The battery of an outdoor-capable robot is reached through an opening in its deck, 178 x 304 mm, and this lid must close it against dripping water. A soft foam strip 3 mm high surrounds the opening and reaches out to 192 x 318 mm. M4 threaded standoffs at x = ±98, y = ±151 from the centre end 2 mm above the deck. A frame of rails encloses the area, 230 mm wide and 341 mm long inside, and other equipment may lie on it 10 mm above the deck, so lid and screw heads have to stay below that. It must come off by hand once unscrewed. The yearly number is 150.

A flat lid is enough, since the standoffs and the foam do the sealing: screwed down onto the standoffs, it squeezes the strip from 3 to 2 mm at the screws and can't crush it further. I laser-cut it from 2 mm 5052 and powder-coat it.

Four screws at the corners are too few, though. At some 30 kPa the foam, 6 mm wide, pushes up with 0.18 N/mm along each long side, which would bow the sheet by 3.7 mm over the 302 mm between screws. So the lid would rise there by nearly the whole 1 mm of squeeze, and the strip would hardly seal. Each long side therefore has one more screw, at x = ±104, y = 30, clear of foam and notch. That leaves at most 181 mm between screws there, over which the same sum gives 0.5 mm, as it does for the 196 mm on the short sides, so about half the squeeze stays. I ask the deck's designer for two more M4 standoffs under these holes, which end 2 mm above the deck like the other four.

Height decides the rest. The lid lies from 2 to 4 mm above the deck, and an M4 cap head adds 4 mm, which leaves 2 mm under whatever rests on the rails.

At 224 × 320 mm it covers the whole strip and keeps 3 mm to the side rails. That gap is too narrow for a finger, so one long edge has a notch 40 mm long and 12 mm deep. The notch ends 4 mm outside the foam and so doesn't break the seal.

The six holes are 4.5 mm. The outer corners have a 5 mm radius, and the edges are broken before coating, as hands will hold them.

The model, in OpenSCAD:

```openscad
// Hatch, centred on the deck's opening; z = 0 is its underside, 2 mm above the deck.

$fn = 96;

CLEAR = 4.5;  // M4
SHEET = 2;
HATCH = [224, 320];
HATCH_SCREW = [98, 151];
SIDE_SCREWS = [[104, 30], [-104, 30]];  // they hold the long sides down on the foam, beside the notch
HATCH_NOTCH = [12, 40];  // for a finger, in the long edge at +x

function four(x, y) = [for (s = [1, -1], e = [1, -1]) [s * x, e * y]];

// A centred rectangle with corners of radius r.
module rounded(size, r) {
    offset(r = r)
        square([size.x - 2 * r, size.y - 2 * r], center = true);
}

linear_extrude(SHEET)
    difference() {
        rounded(HATCH, 5);

        translate([HATCH.x / 2, 0])
            rounded([2 * HATCH_NOTCH.x, HATCH_NOTCH.y], 8);

        for (p = concat(four(HATCH_SCREW.x, HATCH_SCREW.y), SIDE_SCREWS))
            translate(p)
                circle(d = CLEAR);
    }
```
